At the bottom of a 16-litre spray tank a threaded outlet is needed, which the moulded tank can't provide accurately enough itself.

- Tank: HDPE, 3 mm wall. It offers a flat, round end face 36 mm across with a 26 mm hole, facing down. Moulding shrinkage shifts the face a little from tank to tank.
- Outlet cap: internal thread M36 x 2. It closes on a sealing flange, 34 mm across and 1.7 mm thick when pressed, that lies on the outlet's mouth. The cap's rim reaches 17 mm up from the flange's underside.
- A strainer of 19 mm outside stands up through the outlet into the tank.
- Crop chemicals and fertiliser; the joint to the tank must never leak or work loose.
- 400 a year.

A joint that never loosens is best made by welding, and only polyethylene welds to polyethylene, so the nipple is HDPE. Turned from tube, it gets an accurate M36 x 2 thread without a mould, which 400 a year wouldn't repay.

Being round, it can be spin-welded. A flat land 5 mm wide, from 26 to 36 mm, meets the tank's face: 487 mm² of weld, wide enough to hold when shrinkage has moved the face a little. A 4 mm long pilot of 25.9 mm enters the hole and centres the part while it spins.

The neck is 18 mm high. With the seal pressed to 1.7 mm the cap's rim comes 15.3 mm up it, which leaves 2.7 mm to the tank. The weld needs that room: it melts a few tenths of a millimetre off the neck and squeezes out a bead about 1 mm thick just there. A neck of 16 mm would leave only 0.7 mm, so the cap could stop on the bead before it presses the seal, and leak.

The bore of 22 mm lets the strainer through with 1.5 mm all round and leaves the pilot a wall of about 2 mm. A 2 mm chamfer starts the cap.

The model, in FreeCAD:

```python
"""Outlet nipple, drawn upside down: its mouth, which faces down on the tank, lies at z = 0, and its pilot points to -z."""

import FreeCAD as App
import Part
from FreeCAD import Vector

NIPPLE_H, WELD_PILOT = 18, 4                    # the neck leaves room for the weld's bead between cap and tank
NIPPLE_LAND = 5
OUTLET_D = 36
OUTLET_BORE = 22


def profile(points):
    """The half section of a turned piece from (diameter, place along the axis)."""
    corners = [Vector(d / 2, 0, s) for d, s in points]
    return Part.Face(Part.makePolygon(corners + corners[:1]))


NIPPLE_HOLE = OUTLET_D - 2 * NIPPLE_LAND


def welded_neck(d, high, hole):
    """The outside of a threaded neck, from its mouth at z = 0 to the pilot that enters the tank."""
    return [(d - 4, 0), (d, -2), (d, -high), (hole - 0.1, -high), (hole - 0.1, 0.5 - high - WELD_PILOT), (hole - 1.1, -high - WELD_PILOT)]


NIPPLE_OUTSIDE = welded_neck(OUTLET_D, NIPPLE_H, NIPPLE_HOLE)
NIPPLE_INSIDE = [(OUTLET_BORE, 0), (OUTLET_BORE, -NIPPLE_H - WELD_PILOT)]
points = NIPPLE_OUTSIDE + NIPPLE_INSIDE[::-1]

result = profile(points).revolve(Vector(0, 0, 0), Vector(0, 0, 1), 360)
Part.show(result)
```
